Floor for a small robot's controller case. Children push plugs into the board above it, so the board must not bend.

Coordinates from the middle of the case, heights from its underside, mm:
- Cover: surrounds this part with inner walls 76.4 × 106.4, and clamps the board from above at x = ±32, y = ±48.
- Board: 1.6 thick, underside at 5.4. Solder pins stand 1.4 below it.
- Sockets: one row along y = −44, another along x = −30.5; power inlet near x = 24, y = 24. Power switch, two buttons and two more power inlets near y = 45.
- Screws of 2.2 pass upward at the four clamping points.
- Supporting frame: touches the underside there and at x = ±32, y = ±40, with spigots 4.8 wide and 1 high round the screws. Between these places its bars along x = ±32 stay 1.8 below the underside.

The electronics give off some heat. Worst load is 50 N, pressed by hand over one corner. Indoor air up to 35 °C; 2,000 a year.

The part is a shallow tray with supports, best moulded in ABS with all openings in one direction.

It measures 76 × 106 mm, leaving 0.2 mm to the cover all round. The floor is 1.8 mm thick. A rim 3.6 mm high and 1.2 mm thick stiffens the edge and ends 0.4 mm below the tips of the solder pins.

Four bosses carry the board at 5.4 mm. With 50 N on one, its top ring of about 25 mm² sees 2 MPa. Each has a 2.6 mm hole for the screw and, underneath, a recess 5.2 mm wide and 1.2 mm deep for the frame's spigot.

The bosses are too far apart to stop the board bending as plugs go in. Four more like them, without the recess, stand at x = −23, y = ±16 and at x = 0, y = ±36. Screws of 2.2 × 12 mm from below bite 5 mm into the cover (12 − 5.4 − 1.6), and along both rows of sockets the screws stand 32 mm apart. Their heads hang below the floor, clear of the frame. A single post of 2.6 mm stands near the power inlet at x = 24, whose plug goes in from the side and hardly presses the board down.

Posts in place of these four bosses would do too little. The frame carries the floor only near its corners, and for equal width the floor is a sixth as stiff as the board (ABS 2.3 GPa × 1.8³ = 13, FR4 20 GPa × 1.6³ = 82), so it would sag with the board. The row along x = −30.5 is the worst, with 96 mm between the corner bosses. The cover holds both: its two long walls alone, 1.8 mm thick and 14 mm high, are over three times as stiff as the whole board (2.3 × 2 × 1.8 × 14³ / 12 = 1893, against 20 × 75.4 × 1.6³ / 12 = 515).

The board's designer is asked for a 2.6 mm hole over each of the four, and the cover's designer for a boss 4.6 mm wide with a 1.75 mm pilot hole, 5.7 mm deep. The two at x = −23 meet the front wall of the cover's raised lid and must run up it to the lid's roof: if they ended lower, they would catch in the mould.

Seven slots, 26 × 2 mm, let air in through the middle of the floor.

The model, in OpenSCAD:

```openscad
// Controller base. The floor of the case, inside the cover's rim.

$fn = 96;
eps = 0.01;

DRAFT = 1;
HUB_L = 80;
HUB_W = 110;
HUB_R = 3.5;
HUB_WALL = 1.8;
HUB_SCREWS = [for (x = [-32, 32], y = [-48, 48]) [x, y]];
SCREW_CLEAR = 2.6;
SPIGOT_D = 4.8;
SPIGOT_H = 1;
SPIGOT_FIT = 0.4;
BASE_GAP = 0.2;
BASE_RIM = 1.2;
BASE_RIM_H = 3.6;
BASE_BOSS_D = 6.4;
BASE_POST_D = 2.6;
MID_SCREWS = [[-23, -16], [-23, 16], [0, -36], [0, 36]];  // hang the board and the floor from the cover between its corners
BASE_POST = [22, 14];  // near the power inlet
VENT_L = 26;
VENT_W = 2;
VENT_PITCH = 5;
VENTS = 7;
BOARD_Z = 5.4;

function lean(height, angle = DRAFT) = height * tan(angle);

// A drafted boss that stands on the current place.
module tube(d, height, angle = DRAFT) {
    cylinder(h = height, r1 = d / 2, r2 = d / 2 - lean(height, angle));
}

// The case outline, drafted inwards as it rises; "over" carries it on below z = 0.
module case_block(inset, height, over = 0) {
    r = max(HUB_R - inset, 0.5);
    x = HUB_L / 2 - inset - r;
    y = HUB_W / 2 - inset - r;
    hull()
        for (px = [-x, x], py = [-y, y])
            translate([px, py, -over])
                cylinder(h = height + over, r1 = r + lean(over), r2 = r - lean(height));
}

module slot(length, width) {
    hull()
        for (x = [-1, 1])
            translate([x * (length - width) / 2, 0])
                circle(d = width);
}

difference() {
    union() {
        difference() {
            case_block(HUB_WALL + BASE_GAP, BASE_RIM_H);
            translate([0, 0, BASE_RIM_H])
                mirror([0, 0, 1])
                    case_block(HUB_WALL + BASE_GAP + BASE_RIM, BASE_RIM_H - HUB_WALL, eps);
        }
        translate(BASE_POST)
            tube(BASE_POST_D, BOARD_Z);
        for (p = concat(HUB_SCREWS, MID_SCREWS))
            translate(p)
                tube(BASE_BOSS_D, BOARD_Z);
    }

    for (p = concat(HUB_SCREWS, MID_SCREWS))
        translate([p.x, p.y, -eps])
            cylinder(h = BOARD_Z + 2 * eps, d = SCREW_CLEAR);

    // recesses for the frame's spigots
    for (p = HUB_SCREWS)
        translate([p.x, p.y, -eps])
            cylinder(h = SPIGOT_H + SPIGOT_FIT / 2 + eps, d = SPIGOT_D + SPIGOT_FIT);

    for (i = [0 : VENTS - 1])
        translate([0, (i - (VENTS - 1) / 2) * VENT_PITCH, -eps])
            linear_extrude(HUB_WALL + 2 * eps)
                slot(VENT_L, VENT_W);
}
```
